When a meter's cradle is drawn from its case, something must stop it after about 60 mm, until the fitter presses it with one finger. That is this part, 2,000 a year.

It is fixed by one M3 screw to a shelf on the cradle, 20 mm wide, which ends 6 mm ahead of the screw. Datum: the screw's axis on the shelf's top. With the cradle home, the case flange's rear face is 117 mm ahead, and the flange starts 4 mm up. Over the last 10 mm before the flange, the ceiling is 9 mm up. A round peg on the cradle, 72 mm ahead, has its top 6.5 mm below the datum and can limit the pressing. The fitter can reach only what is ahead of the flange, which is 2.5 mm thick. Assume a 50 N pull against the stop. It must reset itself on the way in.

A single leaf spring is catch, hinge and push-button in one. I make it from 0.8 mm phosphor bronze, 20 mm wide like the shelf; at this volume laser cutting and three bends are enough.

The leaf ramps up from 7 mm to a barb 57 mm ahead of the screw, which meets the flange after 60 mm. The barb's top is 8.4 mm up: 4.4 mm behind the flange's edge, and under the ceiling. Going in, the ramp presses it down by itself.

Past the barb, a flat tail runs to 75 mm, so at the stop it stands about 15 mm ahead of the flange for a finger. Some 8 N bend the tail 8 mm onto the peg, which frees the barb and limits the stress to about 240 MPa. A 50 N pull acts about 4.4 mm above the root and adds about 100 MPa there. It also tends to lift the barb, not release it.

The model, in FreeCAD:

```python
"""Safety latch. Its barb meets the flange after 60 mm of travel; 8 N on its tail press it down to a peg of the frame."""

import math

import FreeCAD as App
import Part
from FreeCAD import Vector

M3_CLEAR = 3.4
HEEL = 7
SAFETY_W = 20
SAFETY_T = 0.8
SAFETY_L = 75


def folded(middle, thickness, radius):
    """Section of folded sheet, from the corners of its middle line and its inside radius."""
    points = [Vector(0, y, z) for y, z in middle]
    runs = [(b - a).normalize() for a, b in zip(points, points[1:])]
    bend = radius + thickness / 2

    # ends of the straight runs and middles of the bends, each with its direction
    ends = [(points[0], runs[0])]
    for corner, before, after in zip(points[1:], runs, runs[1:]):
        half = before.getAngle(after) / 2
        setback = bend * math.tan(half)
        inward = (after - before).normalize()
        ends += [
            (corner - before * setback, before),
            (corner + inward * (bend / math.cos(half) - bend), (before + after).normalize()),
            (corner + after * setback, after),
        ]
    ends.append((points[-1], runs[-1]))

    upper = [p + Vector(0, -d.z, d.y) * (thickness / 2) for p, d in ends]
    lower = [p - Vector(0, -d.z, d.y) * (thickness / 2) for p, d in reversed(ends)]

    edges = []
    for side, other in ((upper, lower), (lower, upper)):
        for i in range(0, len(side) - 1, 3):
            edges.append(Part.LineSegment(side[i], side[i + 1]).toShape())
            if i + 3 < len(side):
                edges.append(Part.Arc(side[i + 1], side[i + 2], side[i + 3]).toShape())
        edges.append(Part.LineSegment(side[-1], other[0]).toShape())
    return Part.Face(Part.Wire(edges))


middle = [(-5, 0), (HEEL, 0), (SAFETY_L - 18, 8), (SAFETY_L - 18, 1.5), (SAFETY_L, 1.5)]
width = SAFETY_W
t = SAFETY_T

hole = Part.makeCylinder(M3_CLEAR / 2, 4, Vector(0, 0, -2))

result = (
    folded([(y, z + t / 2) for y, z in middle], t, 2.5 * t)
    .translated(Vector(-width / 2, 0, 0))
    .extrude(Vector(width, 0, 0))
    .cut(hole)
)
Part.show(result)
```
